The palm of a robot hand needs a soft, grippy face where tools and handles are pressed against it, mostly by a thumb rooted near (29, 88). It goes into a flat-floored recess in an aluminium shell, 1.4 mm deep from the flat of the palm. Beside the ball of the thumb, from about (1, 91) to (13, 106), the rim rises and the recess is up to 2.1 mm deep; at the rounded corner near (30, 127) it is 1.1 mm deep. The recess is 0.1 to 0.2 mm larger all round than a smooth closed curve through these points, in mm to the right of the hand's centreline and up from its lower end, seen facing the palm: (-38.2, 125), (-39.5, 118), (-37.4, 103), (-33.8, 89), (-31, 79.5), (-27.3, 74), (-21.5, 71.4), (-15, 71), (-9, 73.4), (-4.8, 79), (-0.6, 87.7), (5.6, 96.8), (14, 106.8), (24, 115.6), (28.8, 121), (29.8, 127.5), (26.8, 135.5), (20.5, 139.5), (4, 140.4), (-12.8, 138.2), (-23, 135.3), (-33, 130.5). Hands may leave oil on it. 300 are made a year.

Grip and oil point to nitrile rubber, moulded flat and bonded into the recess. The outline follows the given curve, so a gap of 0.1 to 0.2 mm remains all round for glue and moulding tolerance.

The pad is 1.7 mm thick in a recess of 1.4 mm. Its face stands 0.3 mm proud of the palm's flat, so that the rubber takes the grip there, and 0.6 mm proud at the rounded corner. Beside the ball of the thumb the rim rises by up to 0.7 mm and stands up to 0.4 mm above the rubber, so a handle that lies across that edge bears on metal too.

Grooves break the face into ribs. They are arcs about (29, 79), at a pitch of 3.2 mm, a little below the thumb's root, so each rib lies roughly square to the line toward it, along which a held object is pulled. A groove is about 1.1 mm wide at the face and 0.4 mm at its floor; the taper lets the rubber leave the mould. At 0.8 mm deep it keeps 0.9 mm of rubber beneath, and the ribs are about 2.1 mm wide, broader than they are high, so they don't fold over.

The part in build123d (millimetres):

```python
"""Palm pad."""

from functools import cache
from math import hypot
from build123d import *

PALM_FRONT = -22.5
PAD_OUTLINE = [(-38.2, 125), (-39.5, 118), (-37.4, 103), (-33.8, 89), (-31, 79.5), (-27.3, 74), (-21.5, 71.4), (-15, 71), (-9, 73.4), (-4.8, 79), (-0.6, 87.7), (5.6, 96.8),
               (14, 106.8), (24, 115.6), (28.8, 121), (29.8, 127.5), (26.8, 135.5), (20.5, 139.5), (4, 140.4), (-12.8, 138.2), (-23, 135.3), (-33, 130.5)]
PAD_DEPTH, PAD_T = 1.4, 1.7
RIB_CENTRE, RIB_FIRST, RIB_PITCH, RIBS, GROOVE_W, GROOVE_DEPTH = (29, 79), 33.6, 3.2, 16, 1.1, 0.8


def front(y):
    """Sketch plane (x, z) at y; it extrudes toward -y."""
    return Plane.XZ.offset(-y)


def profile(*corners):
    """A polygon; a third number rounds that corner."""
    if sum(a[0] * b[1] - a[1] * b[0] for a, b in zip(corners, corners[1:] + corners[:1])) < 0:
        corners = corners[::-1]
    with BuildSketch() as sketch:
        Polygon(*[c[:2] for c in corners], align=None)
        for c in corners:
            if len(c) > 2 and c[2]:
                fillet(sketch.vertices().sort_by_distance((*c[:2], 0))[0], c[2])
    return sketch.sketch


def span(a, b):
    return hypot(a[0] - b[0], a[1] - b[1])


CUT = Mode.SUBTRACT


def pad_outline(grow=0):
    middle = [sum(p[k] for p in PAD_OUTLINE) / len(PAD_OUTLINE) for k in (0, 1)]
    with BuildSketch() as outline:
        with BuildLine():
            Spline(*[tuple(v + (v - m) * grow / span(p, middle) for v, m in zip(p, middle)) for p in PAD_OUTLINE], periodic=True)
        make_face()
    return outline.sketch


@cache
def make_palm_pad():
    face = PALM_FRONT + PAD_DEPTH - PAD_T
    with BuildPart() as pad:
        extrude(front(PALM_FRONT + PAD_DEPTH) * pad_outline(), PAD_T, dir=(0, -1, 0))
        for k in range(RIBS):
            r = RIB_FIRST + k * RIB_PITCH
            groove = profile((r - GROOVE_W / 2 - 0.1, face - 0.2), (r - 0.2, face + GROOVE_DEPTH), (r + 0.2, face + GROOVE_DEPTH), (r + GROOVE_W / 2 + 0.1, face - 0.2))
            revolve(Pos(RIB_CENTRE[0], 0, RIB_CENTRE[1]) * Rot(0, -60, 0) * groove, Axis((RIB_CENTRE[0], 0, RIB_CENTRE[1]), (0, -1, 0)), 150, mode=CUT)
    return pad.part


result = make_palm_pad()
```
